At each hip and ankle of a small walking robot, one piece has to join a pitch servo to the roll bracket next to it. That's this one, 2,400 a year.

Measure from the middle of the pitch axis. The servo has a 20 mm disc at each end, their outer faces 21 mm to either side. Each has M2 threads on a 14 mm circle and a centring boss 6.3 mm across and 1.1 high. The horn, at one end, is driven. The idler, at the other, turns freely and floats 0.3 mm either way along the axis. The roll bracket offers a flat face 19 mm from the axis, square to the line between the joints, with four M2.5 threads in a 9 mm square. Your piece must slide onto the built-up servo from the side, without being sprung.

Between the discs keep a radius of 12 mm free. The servo's 20 mm wide body also swings up to 90 degrees to either side. When the roll servo stalls, 1.4 N m comes in through the flat face, about an axis at right angles to the pitch axis. When the pitch servo stalls, another 1.4 N m comes in about the pitch axis, all of it through the horn.

A U is the direct way from one flat face to two discs. It is laser-cut from 2 mm 5052-H32 and folded, 42 mm inside.

Each cheek has an open 6.4 mm notch, which slides over the centring boss and stops on it. Three screws hold it: one hole of 2.2 mm locates, and the other two have 2.4 mm.

The web is what the roll servo's stall tries to bend. Each cheek takes 1,400 / 44 = 32 N, which gives 560 N mm beside the screws. The flat web, less its holes, sees about 60 MPa. In 1.2 mm sheet it would see about 160 MPa, too close to yield for a joint that stalls often. The web's inner face stays 17 mm from the axis, and the screw heads on it 14.9 mm, outside the swinging body.

The pitch servo's stall twists the web between the horn's cheek and the screws. Lips would stiffen a 1.2 mm web against the bending, but the relief slots at their ends would leave it only 15.2 mm wide. As a strip in torsion it would see 3 x 1,400 / (15.2 x 1.21²) = 190 MPa in shear, where 5052-H32 yields at about 110. So the sheet is 2 mm, and the web is plain and 20 mm wide, with neither lips nor relief slots. It sees 3 x 1,400 / (20 x 2²) = 53 MPa in shear.

The part in CadQuery (millimetres):

```python
"""Pitch bracket."""

import cadquery as cq

CROSS = 38  # roll axis to pitch axis, at hip and ankle
SPAN = 21  # middle to the outer face of horn or idler
DISC_PCD = 14
SPARE_D = 1.6
SHEET = 2  # 1.2 would yield where the pitch servo's stall twists the web
KNUCKLE = 2 * SHEET  # outside radius of every bend
OUTSIDE = SPAN + SHEET  # the idler's float takes up the 0.3 by which a fork's bends stray
BRACKET_W, CHEEK_TIP, NOTCH_D, CORNER_R = 20, 3, 6.4, 1.5
M2_CLEAR = 2.4
M25_CLEAR = 2.9
M2_FIT = 2.2  # ISO 273 fine: the one hole of each pattern that locates a bracket on a horn or a servo
CROSS_HOLES = 9
CHEEK_SCREWS = [(DISC_PCD / 2, 0), (0, DISC_PCD / 2), (0, -DISC_PCD / 2)]


def block(length, height, radius):
    """Block from the cheeks' tips towards +x, its far edges rounded as the bends are."""
    return (
        cq.Workplane("XY", origin=(-CHEEK_TIP, 0, 0))
        .box(length + CHEEK_TIP, BRACKET_W, height, centered=(False, True, True))
        .edges(">X and |Y")
        .fillet(radius)
    )


def fork(reach):
    """A U that straddles a servo: z is the servo's axis, the web lies at x = reach.

    Each cheek has a notch that slides onto the pilot, three screw holes and two spare ones.
    """
    u = block(reach, 2 * OUTSIDE, KNUCKLE).cut(block(reach - SHEET, 2 * SPAN, KNUCKLE - SHEET))
    return (
        u.copyWorkplane(cq.Workplane("XY", origin=(0, 0, OUTSIDE)))
        .pushPoints([(-CHEEK_TIP, 0)])
        .slot2D(2 * CHEEK_TIP + NOTCH_D, NOTCH_D)
        .cutBlind(-2 * OUTSIDE)
        .edges("<X and |Z")
        .fillet(CORNER_R)
        .copyWorkplane(cq.Workplane("XY", origin=(0, 0, OUTSIDE)))
        .pushPoints(CHEEK_SCREWS[:1])
        .hole(M2_FIT, 2 * OUTSIDE)
        .pushPoints(CHEEK_SCREWS[1:])
        .hole(M2_CLEAR, 2 * OUTSIDE)
        .polarArray(DISC_PCD / 2, -45, 90, 2)
        .hole(SPARE_D, 2 * OUTSIDE)
    )


web = CROSS / 2
result = (
    fork(web)
    .copyWorkplane(cq.Workplane("YZ", origin=(web, 0, 0)))
    .rarray(CROSS_HOLES, CROSS_HOLES, 2, 2)
    .hole(M25_CLEAR, SHEET)
)
```
